In a servo motor's spring-applied brake, this fixed plate takes the push of the friction disc: 600 N on a ring from 52 to 70 mm diameter, and half of the 13 Nm brake torque. Three 7 mm spacers, bored for M3 screws, carry it at 41.5 mm radius at 60°, 180° and 300°; housing posts 16.5 mm wide stand at 0°, 120° and 240°, from 36.4 mm radius outward, each centred on its angle. A 36 mm splined hub passes through the middle, the stator's leads pass outside from 48 mm radius outward, and the housing floor lies 4.1 mm from the friction face. The brake's air gap is only 0.2 mm, and 4,000 plates are needed a year.

Flatness matters most, as any bow eats into a 0.2 mm gap. The plate is laser cut from S235, which needs no tool, then ground on both faces and blackened.

It is 3.6 mm thick, which leaves 0.5 mm to the housing floor. The M3 screws must therefore be countersunk flush on that side; the countersinks are 1.7 mm deep. Half the torque puts 6.5 Nm / 41.5 mm / 3 = 52 N on each screw. The 38 mm bore clears the hub by 1 mm, and the 92 mm outside stays about 2 mm from the leads.

Three notches, 18 mm wide, open outward round the posts. They begin 35.6 mm from the axis, just outside the friction ring, so the disc keeps its full face. Only the screws' cones centre the plate, which is enough for a flat friction face.

CAD program (CadQuery, mm):

```python
"""Brake plate. z = 0 is the countersunk face, toward the housing floor; the friction face is at z = PLATE_T."""

import math
import cadquery as cq

CLEAR = {3: 3.4, 4: 4.5, 5: 5.5, 6: 6.6, 8: 9}
SUNK_HEAD = {3: (6.72, 2), 4: (8.96, 2.5)}  # ISO 10642: head diameter, key
POST_SPREAD = 4.5  # degrees from a post's middle to the centre of each rounded inner corner
BRAKE_CIRCLE = 83
PLATE_D = 92
PLATE_BORE = 38
PLATE_T = 3.6
POST_NOTCH_W = 11.5


def polar(r, angle):
    return r * math.cos(math.radians(angle)), r * math.sin(math.radians(angle))


POST_ANGLES, SPACER_ANGLES = (0, 120, 240), (60, 180, 300)
SPACERS = [polar(BRAKE_CIRCLE / 2, a) for a in SPACER_ANGLES]


def post(width, end, height):
    """A post on +X, or the notch that clears it: its inner corners are rounded by width / 2 about two points on the brake circle, and it runs outward as far as end."""
    x, y = polar(BRAKE_CIRCLE / 2, POST_SPREAD)
    start, side, r = x - width / 2, y + width / 2, width / 2
    return (
        cq.Workplane("XY", origin=(start, 0, 0))
        .box(end - start, 2 * side, height, centered=(False, True, False))
        .edges("|Z and <X")
        .fillet(r)
    )


plate = cq.Workplane("XY").circle(PLATE_D / 2).circle(PLATE_BORE / 2).extrude(PLATE_T)

notch = post(POST_NOTCH_W, PLATE_D, PLATE_T)
for angle in POST_ANGLES:
    plate = plate.cut(notch.rotate((0, 0, 0), (0, 0, 1), angle))

plate = (
    plate.faces("<Z")
    .workplane(origin=(0, 0, 0))
    .pushPoints(SPACERS)
    .cskHole(CLEAR[3], SUNK_HEAD[3][0], 90)
)

result = plate
```
